We need the skin for a talking robot: an adult's face, scalp, ears and neck. Two a year, to come off for washing while the head's cables stay connected.

Datum is the middle of the nod axis. The hard skull is about 140 mm wide and 192 mm deep, and its crown is 144 mm up. Eyeballs of 28 mm, with lids, sit 31 mm to each side, 97 mm forward and 43 mm up. Buttons with 7 mm heads move the skin at the brows (28 aside, 103.5 forward, 71 up), the mouth corners (26, 93, -20) and the chin (0, 105, -39), with some 8 N each, both ways. A jaw pad presses under the chin. The jaw turns about an axis 30 mm forward and 8 mm down, and the chin's button is given with the jaw shut. The cables leave at the nape, 6 mm up, in an 8 mm bundle.

Inside the neck, a smooth collar 88 mm across turns with the head, 60 degrees each way. Beside the neck lie two shoulder pads, their middles 88 mm aside and their tops 127 mm below the datum. They shrug by up to 15 degrees, which lifts their tops 13 mm, on pivots 41 mm aside, 156 mm down and 25 to 48 mm back.

With only 8 N at each button, the skin must be soft and thin. I mould it in soft silicone with a 2.5 mm wall. On the face that is measured straight back, so steep places come out thinner: about 1.4 mm at the sides of the nose and 1 mm under its tip, where the skin could tear as it is peeled off. Before it is cast, the core must be pared there to leave 2 mm. Under the chin it is 5 mm, where the jaw's pad bears, and thins to an estimated 1.6 mm at one edge.

Face, scalp and neck are one piece, with no seam in front. The hem hangs free and slides over the collar, since a fixed one would wring the neck at every turn. In a wide turn or a full shrug it brushes the shoulder pads, and gives way.

Inside, five bosses 12 mm across have pockets that stretch over the buttons, so the face is pushed as well as pulled. The chin's boss is set for a jaw 4 degrees open.

A 16 mm hole at the nape passes the cables. From it a slit 1.5 mm wide runs down to the hem, so the skin opens round them. A lace closes it. The same slit lets the moulding peel off its core. The outer mould parts through the ears.

CAD program (build123d, mm):

```python
"""Mask. Face, scalp and neck are one skin.
The origin is the middle of the nod axis, and the face looks toward -y. Heights of the neck, its hem and its lace holes are counted from the floor, 1406 under that axis."""

import functools
import math
from bisect import bisect
from build123d import *

POSE = {"waist": 5, "neck turn": 4, "neck tilt": -3, "eye pan": 6, "jaw": 4}
NOD_Z = 1406
JAW_AT = (-30, -8)
BROW_LINE, MOUTH_LINE = [(15, -96, 91), (21, -102, 81), (28, -103.5, 71)], [(15, -77, -20), (24, -85, -20), (26, -93, -20)]
SKIN_BALL, SKIN_BUTTON, SKIN_BOSS, BUTTON_PLAY = 6, (3, 1.8, 7, 1.2), 12, 0.2  # each lever ends in a ball and a button (neck and head, across and long), over which a boss in the mask is stretched
CHIN_BUTTON = (0, -105, -39)
NAPE = (16, 6)
NAPE_SLIT = 1.5
SKIN, CHIN_SKIN = 2.5, 5  # wall of the mask, and under its chin
SKULL_BASE = -30
EYE_X, EYE_Y, EYE_Z, EYE_R = 31, -97, 43, 14
LID_GAP, LID_WALL = 0.5, 1.2
EYE_OPENING, MOUTH_OPENING, MOUTH_Z = (28, 18), (36, 8), -20
CHIN_Y, JAW_SLOPE, LEVEL_Z = -100, 0.24, 60  # the jaw line rises from the chin to the nape; sections lie level from the brow up
HEAD_ROWS = [  # height at the face, front, back, half width, widest at, fullness of the front, taper toward the face
    (-66, -98, 69, 62, 4, 2.0, 0.62), (-63, -106, 70, 63, 3, 2.1, 0.6), (-57, -111, 71, 64, 0, 2.2, 0.56), (-46, -112, 72, 65, -6, 2.4, 0.48),
    (-20, -112, 75, 67, -18, 2.7, 0.28), (10, -113, 79, 70, -34, 2.8, 0.08), (43, -113, 82, 72, -38, 2.9, 0), (62, -116, 82, 73, -34, 2.9, 0),
    (80, -115, 78, 72, -28, 2.8, 0), (98, -107, 70, 68, -22, 2.6, 0), (115, -93, 58, 59, -18, 2.4, 0), (130, -73, 41, 45, -16, 2.2, 0),
    (140, -52, 21, 30, -15, 2.1, 0), (145, -35, 4, 16, -15, 2, 0), (147, -23, -7, 6, -15, 2, 0)]
NOSE_ROWS = [(-4, 0, 9), (0, 2, 9), (5, 12, 10), (11, 18, 10), (18, 16, 9), (28, 10, 8), (40, 4, 7), (50, 1, 8), (58, 0, 8)]  # height, rise, half width
FEATURES = [  # x, z, rise, half width, half height, lean: mirrored about the middle
    (13, 7, 8, 6, 6, 0), (7, 2, -3, 3, 3, 0),  # wing of the nose, nostril
    (25, 46, -6, 19, 11, 0), (28, 62, 3, 20, 5, -8), (31, 29, -1, 14, 3, 10),  # eye socket, brow, fold under the eye
    (31, 57, -1.5, 13, 2.5, -5), (14, 74, 0.8, 20, 2.5, 0), (14, 83, 0.8, 20, 2.5, 0),  # crease of the lid, ridges of the forehead
    (38, 12, 4, 17, 16, 0), (25, -10, -3, 16, 4, -58), (36, -19, -4, 5, 7, 0),  # cheek, fold and dimple beside the mouth
    (0, -18, 2, 24, 18, 0), (7, -13, 4, 9, 4, -10), (6, -28, 4, 10, 4, 10), (0, -6, -1, 3, 5, 0),  # muzzle, lips, philtrum
    (0, -37, -1, 15, 4, 0), (0, -50, 2, 17, 9, 0), (22, -20, -2, 4, 5, 0)]  # groove, chin, corner of the mouth
EAR_AT, EAR_LEAN, EAR_SPLAY = (68, -38, 17), 20, 18
EAR_OUTLINE = [(0, 32), (11, 29), (17, 17), (16, 2), (10, -13), (5, -26), (-2, -32), (-8, -27), (-10, -14), (-13, -2), (-13, 14), (-9, 27)]  # back, up
NECK_ROWS = [(1250, -63, 72, 66, 40), (1268, -63, 72, 66, 34), (1282, -63, 72, 65, 24), (1296, -63, 71, 64, 11), (1315, -62, 70, 62, 2), (1340, -60, 67, 60, 0), (1390, -60, 67, 60, 0)]  # height, front, back, half width, flare over the shoulder
NECK_HEM = [(0, 1258), (33, 1258), (40, 1269), (62, 1279), (92, 1291), (120, 1301)]  # x, z of the neck's lower edge
BACK_HEM = [(0, 1258), (40, 1280)]  # y, z: it rises toward the back, so that it turns clear of the shrug's pivots
NECK_BLEND, THROAT_Y, JAW_STEP = (1300, 1350), -62, 0.3  # between these heights the neck takes the outline of the jaw line, and behind the chin that of the throat
LACE_HOLE, LACE_X, LACE_ROWS = 2, 7, range(1292, 1373, 20)  # a lace closes the slit at the nape
X, Y, Z = Vector(1, 0, 0), Vector(0, 1, 0), Vector(0, 0, 1)
BOTH = (-1, 1)


def pair(half, middle=0.0):
    return middle - half, middle + half


def between(rows, at):
    """The row at that place, on curves that pass through the given rows and never overshoot them."""
    k = min(max(bisect([r[0] for r in rows], at) - 1, 0), len(rows) - 2)

    def rate(i):
        return [(v - u) / (rows[i + 1][0] - rows[i][0]) for u, v in zip(rows[i], rows[i + 1])]

    def slope(i):
        if i in (0, len(rows) - 1):
            return rate(min(i, len(rows) - 2))
        return [2 * p * q / (p + q) if p * q > 0 else 0 for p, q in zip(rate(i - 1), rate(i))]

    h = rows[k + 1][0] - rows[k][0]
    t = min(max((at - rows[k][0]) / h, 0), 1)
    return [(1 + 2 * t) * (1 - t) ** 2 * a + t * (1 - t) ** 2 * h * p + t * t * (3 - 2 * t) * b + t * t * (t - 1) * h * q for a, b, p, q in zip(rows[k], rows[k + 1], slope(k), slope(k + 1))]


def head_point(level, angle):
    """A point of the smooth head; the angle runs from the middle of the face to its left."""
    _, front, back, half, widest, full, taper = between(HEAD_ROWS, level)
    s, c = math.sin(angle), math.cos(angle)
    n = full if c > 0 else 2.1
    r = (abs(s) ** n + abs(c) ** n) ** (-1 / n)
    y = widest - r * c * (widest - front if c > 0 else back - widest)
    rise = JAW_SLOPE * max(LEVEL_Z - level, 0) ** 2 / (LEVEL_Z - HEAD_ROWS[0][0]) ** 2
    return Vector(half * r * s * (1 - taper * max(r * c, 0) ** 2), y, level + rise * (y - CHIN_Y))


def under_skin(level, angle, depth):
    """That point, so deep under the surface."""
    along = head_point(level, angle + 0.01) - head_point(level, angle - 0.01)
    up = head_point(min(level + 0.3, HEAD_ROWS[-1][0]), angle) - head_point(max(level - 0.3, HEAD_ROWS[0][0]), angle)
    return head_point(level, angle) - along.cross(up).normalized() * depth


def features(p, depth):
    """How far nose, lips, brows and eyelids stand forward of the smooth head."""
    if p.Y > -60:
        return 0
    _, rise, half = between(NOSE_ROWS, p.Z)
    out = rise * math.exp(-(p.X / half) ** 2)
    for x, z, rise, wide, high, lean in FEATURES:
        s, c = math.sin(math.radians(lean)), math.cos(math.radians(lean))
        for across in (p.X - x, -p.X - x):
            out += rise * math.exp(-((across * c + (p.Z - z) * s) / wide) ** 2 - (((p.Z - z) * c - across * s) / high) ** 2)
    out *= min((-60 - p.Y) / 25, 1)
    lid = EYE_R + LID_GAP + LID_WALL + 0.6 + SKIN - depth
    bulge = p.Y - EYE_Y + lid - ((abs(p.X) - EYE_X) ** 2 + (p.Z - EYE_Z) ** 2) / (1.75 * lid)
    return (out + bulge + math.hypot(out - bulge, 1.5)) / 2 if bulge > -40 else out


def ring(points, angles=None):
    """A closed smooth section through the points, which lie evenly round it or at those angles."""
    return Wire([Edge.make_spline(points, periodic=True, parameters=[*(a - angles[0] for a in angles), math.tau] if angles else list(range(len(points) + 1)))])


def flattened(points, plane):
    return [p - plane.z_dir * (p - plane.origin).dot(plane.z_dir) for p in points]


def jaw_plane(above=0.0):
    return Plane((0, CHIN_Y, HEAD_ROWS[0][0] + above), (1, 0, 0), (0, -JAW_SLOPE, 1))


def even_levels(start, step):
    """Heights from there to the crown, at even steps over the surface: a loft through uneven sections bulges."""
    fine = [start + (HEAD_ROWS[-1][0] - start) * k / 900 for k in range(901)]
    run = [0]
    for a, b in zip(fine, fine[1:]):
        run.append(run[-1] + sum((head_point(a, t) - head_point(b, t)).length for t in (0, 1, 2, 3)) / 4)
    count = round(run[-1] / step)
    spots = [(min(bisect(run, s := run[-1] * k / count), 900) - 1, s) for k in range(count + 1)]
    return [fine[i] + (fine[i + 1] - fine[i]) * (s - run[i]) / (run[i + 1] - run[i]) for i, s in spots]


@functools.cache
def head_form(depth, sculpted):
    """The head as a solid, so deep under its skin: with its features, or smooth for the skull."""
    step, count, crowd = (3, 72, 0.62) if sculpted else (10, 36, 0.2)
    levels = even_levels(HEAD_ROWS[0][0] + 1.6 * depth if sculpted else SKULL_BASE, step)
    angles = [u - crowd * math.sin(u) for u in (math.pi * (2 * k / count - 1) for k in range(count))]
    rows = [[under_skin(z, a, depth) for a in angles] for z in levels]
    if sculpted:
        rows = [[p - Vector(0, features(p, depth), 0) for p in row] for row in rows]
    if sculpted and depth:  # the room runs on through the underside
        rows = [[p - Vector(0, 0, step * k) for p in rows[0]] for k in (3, 2, 1)] + rows
    rows[0] = flattened(rows[0], jaw_plane(-1.6 * depth) if sculpted else Plane(Pos(0, CHIN_Y, levels[0]) * Rot(7, 0, 0)))
    rows[-1] = flattened(rows[-1], Plane.XY.offset(levels[-1] - depth))
    return Solid.make_loft([ring(row, angles) for row in rows])


def ear_form():
    """The left ear: a shell on a narrow root, with its rim, inner ridge and bowl."""
    seat = Pos(EAR_AT) * Rot(0, 0, -EAR_SPLAY) * Rot(-EAR_LEAN, 0, 0)

    def layers(*steps):
        return Solid.make_loft([ring([(seat * Pos(out, back * size + shift, up * tall + lift)).position for back, up in EAR_OUTLINE]) for out, size, tall, shift, lift in steps])

    shell = layers((-9, 0.7, 0.8, -3, 0), (-2, 0.8, 0.88, -2, 0), (3, 0.98, 0.99, 0, 0), (6, 1, 1, 0, 0), (8, 0.92, 0.96, 0, 0))
    groove = layers((4.5, 0.62, 0.66, 0, 5), (6.5, 0.74, 0.74, 0, 4), (9, 0.8, 0.78, 0, 4))
    ridge = layers((3, 0.54, 0.56, -1, 3), (5.5, 0.5, 0.53, -1, 3), (7, 0.42, 0.48, -1, 3))
    bowl = layers((2.5, 0.2, 0.2, -4, -2), (5, 0.36, 0.3, -3, -1), (10, 0.46, 0.36, -3, 0))
    return shell - groove + ridge - bowl


def almond(wide, high):
    """An opening between two arcs, with round corners."""
    with BuildSketch() as opening:
        with BuildLine():
            ThreePointArc((-wide / 2 - 1, 0), (0, high / 2), (wide / 2 + 1, 0))
            ThreePointArc((-wide / 2 - 1, 0), (0, -high / 2), (wide / 2 + 1, 0))
        make_face()
        fillet(opening.vertices(), high / 6)
    return opening.sketch


def neck_point(z, angle, depth):
    """A point of the neck, with its two long muscles and the throat, so high over the floor and so deep under the skin."""
    _, front, back, half, flare = between(NECK_ROWS, z)
    slope = (between(NECK_ROWS, z + 1)[4] - between(NECK_ROWS, z - 1)[4]) / 2
    muscle, strength, shoulder = 22 + (z - NECK_ROWS[0][0]) * 0.4, math.exp(-((z - 1290) / 50) ** 2), math.exp(-((abs(angle) - 102) / 32) ** 2)
    swell = flare * shoulder + strength * sum(rise * math.exp(-((abs(angle) - at) / wide) ** 2) for at, rise, wide in ((muscle, 3, 12), (muscle + 22, -3, 11), (0, 1, 14)))
    swell -= depth * math.hypot(1, slope * shoulder)
    s, c = math.sin(math.radians(angle)), math.cos(math.radians(angle))
    own, jaw_line = Vector((half + swell) * s, -((back - front) / 2 - (front + back) / 2 * c + swell) * c), head_point(HEAD_ROWS[0][0], math.radians(angle))
    _, _, _, across, widest, _, _ = HEAD_ROWS[0]
    above = Vector(across * s, widest + (THROAT_Y - widest) * c) if c > 0 else Vector(jaw_line.X, jaw_line.Y)
    above -= above.normalized() * (JAW_STEP + depth)
    t = min(max((z - NECK_BLEND[0]) / (NECK_BLEND[1] - NECK_BLEND[0]), 0), 1)
    return own + (above - own) * (t * t * (3 - 2 * t)) + Z * (z - NOD_Z)


def neck_form(depth, above_jaw):
    """The neck as a solid, up to the slanted plane of the jaw line."""
    rows = [ring([neck_point(z, angle, depth) for angle in range(-180, 180, 9)]) for z in range(NECK_ROWS[0][0], NECK_ROWS[-1][0] + 1, 10)]
    return split(Solid.make_loft(rows), jaw_plane(above_jaw), Keep.BOTTOM)


def hem_trim():
    """What lies below the neck's hem."""
    hem, floor, (y, z) = [*((-x, z) for x, z in NECK_HEM[:0:-1]), *NECK_HEM[1:]], NECK_ROWS[0][0] - 10, BACK_HEM[1]
    views = [Plane.XZ * Polygon((hem[0][0], floor), (hem[-1][0], floor), *hem[::-1], align=None), Plane.YZ * Polygon((0, floor), (3 * y, floor), (3 * y, z), *BACK_HEM[::-1], align=None)]
    return [Pos(0, 0, -NOD_Z) * extrude(view, 120, both=True) for view in views]


@functools.cache
def mask_outside():
    ear = ear_form()
    return head_form(0, True).fuse(ear, mirror(ear, Plane.YZ), neck_form(0, 0) - hem_trim())


def lace_holes(depth):
    """In pairs, from the hem up."""
    return [[neck_point(z, 180, depth) + X * x for x in pair(LACE_X)] for z in LACE_ROWS]


def mask_openings():
    """Eyes, mouth, and the cables' hole at the nape with its slit and lace holes, as plugs along y."""
    eyes = [extrude(Plane.XZ.offset(-EYE_Y) * Pos(side * EYE_X, EYE_Z) * almond(*EYE_OPENING), 40) for side in (-1, 1)]
    nape = Circle(NAPE[0] / 2) + Rectangle(NAPE_SLIT, NOD_Z - NECK_ROWS[0][0], align=(Align.CENTER, Align.MAX))
    laces = [Solid.make_cylinder(LACE_HOLE / 2, 5 * SKIN, Plane(p, z_dir=Y)) for row in lace_holes(3 * SKIN) for p in row]
    return [*eyes, *laces, extrude(Plane.XZ.offset(-EYE_Y) * Pos(0, MOUTH_Z) * almond(*MOUTH_OPENING), 40), extrude(Plane.XZ * Pos(0, NAPE[1]) * nape, -100)]


def skin_button(end, play=0.0):
    """Stands forward from the end of a lever; with play it is the pocket for it."""
    neck, length, head, t = SKIN_BUTTON
    face = SKIN_BALL / 2 + length - play
    return Solid.make_cylinder(neck / 2 + play, face, Plane(end, z_dir=-Y)) + Solid.make_cylinder(head / 2 + play, t + 2 * play, Plane(Vector(end) - Y * face, z_dir=-Y))


JAW_POSED = Pos(0, *JAW_AT) * Rot(POSE["jaw"], 0, 0) * Pos(0, *JAW_AT).inverse()  # the mask is moulded with the mouth so far open


def skin_bosses():
    """Inside the mask at the brows, the corners of the mouth and the chin, each with a pocket for its button."""
    def boss(end):
        return Solid.make_cylinder(SKIN_BOSS / 2, 20, Plane(Vector(end) - Y * SKIN_BALL / 2, z_dir=-Y)) - skin_button(end, BUTTON_PLAY)

    return [*(boss((side * x, y, z)) for x, y, z in (BROW_LINE[-1], MOUTH_LINE[-1]) for side in BOTH), JAW_POSED * boss(CHIN_BUTTON)]


@functools.cache
def mask_room():
    """The room inside head and neck, less the bosses."""
    return split(head_form(SKIN, True), jaw_plane(CHIN_SKIN)) - skin_bosses() + neck_form(SKIN, CHIN_SKIN)


outside, room, openings = mask_outside(), mask_room(), mask_openings()
with BuildPart() as mask:
    add(outside)
    add(room, mode=Mode.SUBTRACT)
    add(openings, mode=Mode.SUBTRACT)

result = mask.part
```
